Background: the squeegee of a floor scrubber is a curved suction channel between two rubber blades. This part is the channel's front wall and the backing for the front blade.

It has to fit these neighbours, measured from the floor and from the centre of the squeegee's curve:

- above, a stainless steel plate whose underside is 54 mm high and which spans 17.2 degrees each way;
- behind, the channel, 24 mm wide and centred on a radius of 1,420 mm;
- in front, a 3 mm rubber blade under a 2 mm strap, held by six M5 screws, 37 mm high, at 2.4, 7 and 16.7 degrees to each side; they are 10 mm long, the outer two 12 mm with a 1.5 mm plate under the head.

The blade needs its lowest 20 mm free to bend. Suction reaches 14 kPa. Dirty water and detergent run over everything. The blade is changed often, from the front only. 300 a year.

The blade is changed from the front, so its screws need threads in the rib itself. The 10 mm screws pass 5 mm of strap and rubber, and a 5 mm rib takes the rest. That sets the thickness. Suction hardly counts: 14 kPa on the 34 mm high wall and the 20 mm of blade below it bend the rib with at most 5 MPa.

The rib is a strip of 304, laser-cut flat, rolled to the curve and tapped. Its rear face lies at 1,408 mm radius, which gives the channel its width, and its front face at 1,403 mm carries the blade. It is 34 mm high, from the plate's underside at 54 mm down to 20 mm, where the blade's free part begins. It runs the plate's full 34.4 degrees, about 844 mm along the arc.

The same stainless steel as the plate lets it be stitch-welded there, without a coating that grit would wear off.

CAD program (build123d, mm):

```python
"""Front rib. z is the height above the floor; the centre of the squeegee's curve lies at y = -1060, and -y is forward."""

from build123d import *

UP = (0, 0, 1)
FORE = (0, -1, 0)
AFT = (0, 1, 0)
HANGING = (Align.CENTER, Align.CENTER, Align.MAX)


def facing(point, way, x_dir=None):
    """A place at point whose z axis looks along way."""
    return Plane(point, x_dir or ((0, 0, 1) if abs(Vector(way).X) > 0.99 else (1, 0, 0)), way).location


def within(frames, places):
    return [frame * place for frame in frames for place in places]


def lifted(places, by):
    return within(places, [Pos(0, 0, by)])


ARC_AT = Pos(0, -1060, 0)
ARC_HALF = 17.2
BAR_R = 1420
BAR_Z = (54, 58)
STRAP_T, BLADE_T, RIB_T, CHANNEL = 2, 3, 5, 24
RIB_R = (BAR_R - CHANNEL / 2 - RIB_T, BAR_R + CHANNEL / 2)  # front, rear
BLADE_R = (RIB_R[0] - BLADE_T, RIB_R[1] + RIB_T)
STRAP_R = (BLADE_R[0] - STRAP_T, BLADE_R[1] + BLADE_T)
STRAP_Z, BLADE_SCREW_Z, BLADE_SCREW_ANGLES = (20, 53.5), 37, (-16.7, -7, -2.4, 2.4, 7, 16.7)
BLADE_SEATS = [ARC_AT * Rot(0, 0, a) * facing((0, r, BLADE_SCREW_Z), way) for r, way in ((STRAP_R[0], FORE), (STRAP_R[1] + STRAP_T, AFT)) for a in BLADE_SCREW_ANGLES]


def drill(places, d, depth=20, above=0):
    """Holes down from each place."""
    with Locations(*lifted(places, above)):
        Cylinder(d / 2, depth + above, align=HANGING, mode=Mode.SUBTRACT)


def outline(points, radius=0, plane=Plane.XY):
    """A polygon with rounded corners."""
    if sum(a[0] * b[1] - a[1] * b[0] for a, b in zip(points, points[1:] + points[:1])) < 0:
        points = points[::-1]
    with BuildSketch(plane, mode=Mode.PRIVATE) as sketch:
        Polygon(*points, align=None)
        if radius:
            fillet(sketch.vertices(), radius)
    return sketch.sketch


def arc_band(r0, r1, z0, z1, half=ARC_HALF):
    section = outline([(r0, z0), (r1, z0), (r1, z1), (r0, z1)], plane=Plane(ARC_AT * Rot(0, 0, -half) * Plane.YZ.location))
    revolve(section, Axis(ARC_AT.position, UP), 2 * half)


rear = False

with BuildPart() as rib:
    arc_band(RIB_R[rear], RIB_R[rear] + RIB_T, STRAP_Z[0], BAR_Z[0])
    drill(BLADE_SEATS, 5, 10)

result = rib.part
```
